On a column-climbing printer, this plate carries one side of a clamp: a servo, and two 6 mm guide shafts for the jaw. From the column's axis (x forward) and the clamp's mid-height, it sits on the carriage's face y = -40, with M3 screws at x = -63 and -27, z = ±23, and must shut in two 8 mm pins that end at x = 5, y = -26.1, z = ±12.5. The carriage's front face, x = 5, has pilot holes for two 2.9 mm tapping screws at y = -35.8, z = ±7. The shafts lie at y = -46, z = ±35, from x = -68 forward; the servo's ears bear on x = -47, its axis at y = -59, z = 0, its screws at z = -11 and 25.5; between them its case, 13.5 mm wide and from z = -7 to 21.5, reaches forward to x = -38.5, and turning parts 20 to 22 mm across start at x = -36. Stop screws for the jaw go in at x = 5, z = ±26. The servo pulls forward with up to 264 N, a shaft carries 30 N, and two plates are needed a year.

The servo's pull decides how this is printed. Its wall stands out sideways, so I print the PETG plate on its rear end: the layers then lie parallel to the wall, and bending doesn't pull them apart.

The wall is 8 mm thick. The servo's lower ear presses on it with 264 x 25.5 / 36.5 = 184 N. The lower screw's head is sunk 3 mm, which leaves it 3.6 mm clear of the turning parts. At the edge of that recess 5 mm remains, and the stress is about 18 MPa at stall.

The plate is 12 mm thick and 84 mm high. It holds each guide shaft over 78 mm in a reamed hole, with set screws in brass inserts, since only 4 mm of wall lies between the shaft and the plate's edge. A lug hooks round the carriage's front and overlaps the two pins by about 2 mm. Bosses at z = ±26 give the stop screws 8 mm of thread.

The part in CadQuery (millimetres):

```python
"""Near side plate."""

import cadquery as cq

NEAR = -1
BOTH = (-1, 1)
LEAD_IN = 0.4
M3_CLEAR, M4_CLEAR = 3.4, 4.5
M4_PILOT = 3.4
M3_INSERT = 4
M3_INSERT_L = 3
HEAD_ROOM = 6.2
CORE_SHOULDER = -68
CORE_FRONT = 5
CORE_Y = 40
EAR_FRONT = -22
PLATE_SCREWS = [(x, z) for x in (-63, -27) for z in (-23, 23)]
PLATE_OUT, PLATE_FRONT, PLATE_Z, PLATE_SINK = 52, 10, 42, 4
PLATE_POCKET_Z, PLATE_POCKET_FLOOR = 27, 45
LUG_Y, LUG_Z, LUG_SCREW_Y, LUG_SCREW_Z, LUG_SINK = 28, 14, 35.8, 7, 1.6
RAIL_D = 6
GUIDE_Y = 46
GUIDE_Z = 35
GUIDE_GRUBS_X = (-57, 0)
SERVO_X, SERVO_Y, SERVO_WALL_T, SERVO_WALL_OUT = -47, 59, 8, 70
SERVO_CASE = (-7, 21.5)
SERVO_EARS = (-14, 29)
SERVO_HOLES = (-11, 25.5)
SERVO_SINK = 3  # the lower screw's head lies below the wall's face, out of the horn's way
COUPLING_D = 22
STOP_X = 5
STOP_Y = 48
STOP_Z = 26
STOP_HALF = 5


def block(x, y, z):
    """A box between two values of x, of y and of z; a single value stands for plus and minus that much."""
    spans = [sorted(span) if isinstance(span, tuple) else (-span, span) for span in (x, y, z)]
    corner = tuple(low for low, _ in spans)
    return cq.Workplane("XY", origin=corner).box(*(high - low for low, high in spans), centered=False)


s = NEAR
outside = cq.Workplane("XZ", origin=(0, s * PLATE_OUT, 0))
front = cq.Workplane("YZ", origin=(PLATE_FRONT, 0, 0))

plate = (
    block((CORE_SHOULDER, PLATE_FRONT), (s * CORE_Y, s * PLATE_OUT), PLATE_Z)
    .edges("|X and <Y").chamfer(0.8)
    .cut(block((EAR_FRONT, PLATE_FRONT), (s * PLATE_POCKET_FLOOR, s * PLATE_OUT), PLATE_POCKET_Z))
    .cut(block((SERVO_X + SERVO_WALL_T, EAR_FRONT), (s * (SERVO_Y - COUPLING_D / 2 - 1.5), s * PLATE_OUT),
               COUPLING_D / 2 + 2))
)

# wall and window for the servo
wall = (SERVO_X, SERVO_X + SERVO_WALL_T)
plate = (
    plate.union(block(wall, (s * PLATE_OUT, s * SERVO_WALL_OUT), (SERVO_EARS[0] - 1, SERVO_EARS[1])))
    .edges("|X")
    .edges(cq.selectors.NearestToPointSelector((sum(wall) / 2, s * PLATE_OUT, SERVO_EARS[1])))
    .fillet(2)
    .cut(block(wall, (s * PLATE_OUT, s * (2 * SERVO_Y - PLATE_OUT)), (SERVO_CASE[0] - 0.25, SERVO_CASE[1] + 0.25)))
    .cut(block((wall[1] - SERVO_SINK, wall[1]), (s * (SERVO_Y - HEAD_ROOM / 2), s * (SERVO_Y + HEAD_ROOM / 2)),
               (SERVO_EARS[0] - 1, SERVO_CASE[0])))
    .copyWorkplane(cq.Workplane("YZ", origin=(wall[1], 0, 0)))
    .pushPoints([(s * SERVO_Y, z) for z in SERVO_HOLES])
    .hole(M3_CLEAR, SERVO_WALL_T)
)

# lug that hooks over the core's arm, and keeps its roller pins in
plate = (
    plate.union(block((CORE_FRONT, PLATE_FRONT), (s * LUG_Y, s * CORE_Y), LUG_Z))
    .copyWorkplane(front)
    .pushPoints([(s * LUG_SCREW_Y, t * LUG_SCREW_Z) for t in BOTH])
    .cboreHole(M3_CLEAR, HEAD_ROOM, LUG_SINK, PLATE_FRONT - CORE_FRONT)
    .copyWorkplane(outside)
    .pushPoints(PLATE_SCREWS)
    .cboreHole(M3_CLEAR, HEAD_ROOM, PLATE_SINK, PLATE_OUT - CORE_Y)
)

# bosses for the stop screws
for t in BOTH:
    plate = plate.union(block((2 * STOP_X - PLATE_FRONT, PLATE_FRONT), (s * PLATE_POCKET_FLOOR, s * STOP_Y),
                              (t * PLATE_POCKET_Z, t * (STOP_Z - STOP_HALF))))
plate = (
    plate.copyWorkplane(outside)
    .pushPoints([(STOP_X, t * STOP_Z) for t in BOTH])
    .cboreHole(M4_PILOT, M4_CLEAR, PLATE_OUT - STOP_Y, PLATE_OUT - CORE_Y)
)

# seats for the guide rails
plate = (
    plate.copyWorkplane(front)
    .pushPoints([(s * GUIDE_Y, t * GUIDE_Z) for t in BOTH])
    .cskHole(RAIL_D, RAIL_D + 2 * LEAD_IN, 90, PLATE_FRONT - CORE_SHOULDER)
)

# the wall over the rails is too thin for a thread; it takes inserts and short set screws
grub_wall = PLATE_Z - GUIDE_Z - RAIL_D / 2
grub_places = [(x, s * GUIDE_Y) for x in GUIDE_GRUBS_X]
top = cq.Workplane("XY", origin=(0, 0, PLATE_Z))
grub_holes = (
    top.pushPoints(grub_places).circle(M3_INSERT / 2).extrude(-M3_INSERT_L)
    .union(cq.Workplane("XY", origin=(0, 0, PLATE_Z))
           .pushPoints(grub_places).circle(M3_CLEAR / 2).extrude(-(grub_wall + 1)))
)
plate = plate.cut(grub_holes).cut(grub_holes.mirror("XY"))

result = plate
```
